- Job: hold the top of an upright guide bar on which a pallet truck's fork frame slides.
- Datum: rear face of the steel back wall, and the floor. The lug is joined to this face.
- Bar: 30 mm diameter, axis 37 mm behind the wall. Its top is at 354 mm, and its foot stands in a bored sill at 22 to 42 mm.
- A 5 mm cross pin, 50 mm long, must keep the bar from moving along its axis.
- Below: the rising lift plate stops with its top at 336 mm. Above: a sheet lid lies at 355 mm.
- Load: about 3 kN horizontally, pressing the bar toward the wall.
- The bar must stand parallel to the lift.
- Needed: 400 a year.

The lug has 19 mm of height between the raised lift plate and the lid. A 12 mm plate of S355 from 342 to 354 mm leaves 6 mm below and 1 mm above. It is laser-cut and welded to the wall by its straight, 54 mm wide edge.

The 30 mm bore bears on 30 × 12 = 360 mm², so 3 kN gives about 8 MPa. Welding would pull a finished bore out of line. It is therefore sized afterwards, together with the bore in the sill.

The cross hole runs through the full 54 mm width at mid-thickness, so the 50 mm pin is held on both sides of the bar and ends inside the plate. Behind the bar the plate reaches 64 mm from the wall, and its two free corners are rounded to 20 mm.

CAD program (CadQuery, mm):

```python
"""Guide lug. y = 0 is the wall's rear face; z = 0 is the lug's underside, 342 mm above the floor."""

import cadquery as cq

RAM_Y = 37
GUIDE_D = 30
GUIDE_LUG_T = 12
GUIDE_LUG_R = 27
GUIDE_PIN_D = 5

far = RAM_Y + GUIDE_LUG_R
lug = (
    cq.Workplane("XY")
    .box(2 * GUIDE_LUG_R, far, GUIDE_LUG_T, centered=(True, False, False))
    .edges("|Z and >Y")
    .fillet(20)
    .faces(">Z")
    .workplane(origin=(0, RAM_Y, 0))
    .hole(GUIDE_D)
    .faces("<X")
    .workplane(origin=(0, RAM_Y, GUIDE_LUG_T / 2))
    .hole(GUIDE_PIN_D)
)

result = lug
```
